- Houses a linear rail with a chain loop round it, beside a casualty, and keeps fingers and mud off the chain. One on each side of the bed; both should be the same piece.
- Datum: the front sprocket's axis, on the bed's flat floor, at the rail's middle.
- Along the middle: 27 M4 rail screws from 94 mm, 60 mm apart; M5 end stops at 53 and 1,695 mm.
- Front sprocket: M10 bolt, to shift 9 mm for tension. Rear one at 1,843 mm: 15 mm shaft, four M6 at ±20 across, ±32 along.
- Chain and its clamp: 36 mm to each side, up to 43 mm high. A neck 44 mm wide leaves upward; the clamp's 24 mm wide keeper goes in from above at 1,574 mm.
- There an M12 sensor looks in from outboard, 22 mm up.
- Above the rear sprocket: a guard on four M3, ±32.5 across, at 1,784 and 1,879 mm.
- Room: 46 mm each side, 58 mm high, 70 mm past each sprocket axis.
- 40 a year.

The chain must be covered while a 44 mm neck runs along the middle, which calls for a channel with inward lips. At 40 a year it is laser-cut and folded from 3 mm aluminium 5052-H32, then powder-coated; an extrusion die wouldn't pay.

The section is 88 mm wide and 48 mm high. Inside, 82 mm clears the clamp, and the lips' undersides at 45 mm pass over it. Each lip covers 16 mm and leaves a slot of 56 mm for the neck. The length of 1,940 mm covers both sprockets.

An 11 × 20 mm slot lets the front bolt move by 9 mm. At 1,574 mm the lips are cut back to a 73 mm opening, through which the keeper is fitted. The sensor's M12 thread is cut in both walls, so one piece serves left and right. The guard's M3 threads are tapped into the lips.

By themselves the lips don't keep fingers or mud off the chain. The chain's two runs lie 19 to 27 mm from the middle, wholly under the open slot, which reaches to 28 mm. So each lip carries a strip brush, 1,800 mm long from the front end to the rear guard and at most 8 mm high, with 28 mm bristles that meet at the middle and part round the neck. Ten M3 threads in each lip hold it, 195 mm apart and clear of the keeper's opening; the screws end flush below, because the clamp passes 2 mm under the lip. The brushes go on after the keeper. A finger can still be pushed through them, so the front sprocket, where the chain would draw it in, also has a fixed cover of 2 mm sheet. This is screwed between the walls with its underside 27 mm up, and reaches from the trough's front end to 53 mm behind the axis; the carriage passes over it at 31 mm. At the front it is turned down to the trough's floor, because that end is open too and the chain turns only 19 mm behind it. A third brush on the cover's front face, with 20 mm bristles, closes the end above it and bends under the carriage. The cover slides in from the front once the chain is on. Its sides are turned up along the walls, and four M3 × 5 screws hold them from inside, because outside the walls there is only 2 mm of room.

The model, in CadQuery, with the threads for the brushes and the cover, which are pieces of their own:

```python
"""Rail trough. x across from the rail's middle, y to the rear, z up; the front sprocket's axis is at y = 6, and the bed's floor at z = 568."""

import cadquery as cq

CLEAR = {3: 3.4, 4: 4.5, 5: 5.5, 6: 6.6, 8: 9, 10: 11, 12: 13.5, 16: 17.5, 20: 22}  # clearance holes


def grid(us, vs):
    return [(u, v) for u in us for v in vs]


def about(middle, half):
    return middle - half, middle + half


def row(first, pitch, count):
    return [first + k * pitch for k in range(count)]


CHAIN_06B = dict(pitch=9.525, roller=6.35, inside=5.72, wide=10.7, pins=13.5, high=8.26, teeth=15, links=402)  # ISO 606


def centres(chain):
    return (chain["links"] - chain["teeth"]) / 2 * chain["pitch"]


TUBE_Z = (502, 562)
BEAM_T = 6
BEAM_Z = TUBE_Z[1] + BEAM_T
ALU_T, ALU_BEND = 3, 4
TROUGH_X = 44
TROUGH_H = 48
TROUGH_LIP = 16
TROUGH_Y = (-40, 1900)
TRAVEL = (0, 1400)
GUIDE_Y = (1500, 1660)
GUIDE_L = 61.4
RAIL_Y = (GUIDE_Y[0] - GUIDE_L / 2 - TRAVEL[1], GUIDE_Y[1] + GUIDE_L / 2 - TRAVEL[0])
RAIL_SCREW_Y = row(100, 60, 27)
BUMPER_Y = (RAIL_Y[0] - 10, RAIL_Y[1] + 10)
PULLEY_Y = 6
WINDER_Y, WINDER_SCREWS = PULLEY_Y + centres(CHAIN_06B), grid(about(0, 20), about(0, 32))
GATE_X = 30
GATE_W = 24
FLAG_T = 6
HOME_Z = 590
WINDER_GUARD_SCREWS = grid(about(0, 32.5), (1790, 1885))
BRUSH_SCREWS = grid(about(0, 32.5), row(-20, 195, 10))
NIP_COVER_SCREWS = grid((-20, 40), (BEAM_Z + 35,))
GRIP_Y = WINDER_Y - 28.25 * CHAIN_06B["pitch"]

top = BEAM_Z + TROUGH_H
length = TROUGH_Y[1] - TROUGH_Y[0]
middle = (0, sum(TROUGH_Y) / 2, BEAM_Z + TROUGH_H / 2)

# Folded sheet, open between the lips
inside = (
    cq.Workplane("XY", origin=middle)
    .box(2 * (TROUGH_X - ALU_T), length, TROUGH_H - 2 * ALU_T)
    .edges("|Y")
    .fillet(ALU_BEND)
)
slot = cq.Workplane("XY", origin=middle).box(
    2 * (TROUGH_X - TROUGH_LIP), length, TROUGH_H / 2, centered=(True, True, False)
)
trough = (
    cq.Workplane("XY", origin=middle)
    .box(2 * TROUGH_X, length, TROUGH_H)
    .edges("|Y")
    .fillet(ALU_BEND + ALU_T)
    .cut(inside)
    .cut(slot)
)


def floor_holes(diameter, spots):
    return cq.Workplane("XY", origin=(0, 0, BEAM_Z)).pushPoints(spots).circle(diameter / 2).extrude(ALU_T)


def lip_holes(diameter, spots):
    return cq.Workplane("XY", origin=(0, 0, top - ALU_T)).pushPoints(spots).circle(diameter / 2).extrude(ALU_T)


def side_holes(diameter, spots):
    return cq.Workplane("YZ").pushPoints(spots).circle(diameter / 2).extrude(TROUGH_X, both=True)


take_up = cq.Workplane("XY", origin=(0, PULLEY_Y - 2, BEAM_Z)).slot2D(20, CLEAR[10], 90).extrude(ALU_T)
gate = (
    cq.Workplane("XY", origin=(0, GRIP_Y, top - ALU_T))
    .rect(2 * (GATE_X + FLAG_T + 0.5), GATE_W + 6)
    .extrude(ALU_T)
    .edges("|Z")
    .fillet(2)
)

trough = (
    trough.cut(take_up)  # takes up the chain
    .cut(floor_holes(24, [(0, WINDER_Y)]))
    .cut(floor_holes(CLEAR[6], [(dx, WINDER_Y + dy) for dx, dy in WINDER_SCREWS]))
    .cut(floor_holes(CLEAR[4], grid((0,), RAIL_SCREW_Y)))
    .cut(floor_holes(CLEAR[5], grid((0,), BUMPER_Y)))
    .cut(side_holes(12, [(GRIP_Y, HOME_Z)]))
    .cut(gate)  # lets the keeper in
    .cut(lip_holes(3, WINDER_GUARD_SCREWS))
    .cut(lip_holes(3, BRUSH_SCREWS))  # strip brushes close the slot
    .cut(side_holes(3, NIP_COVER_SCREWS))  # fixed cover over the front sprocket, screwed on from inside
)

result = trough
```
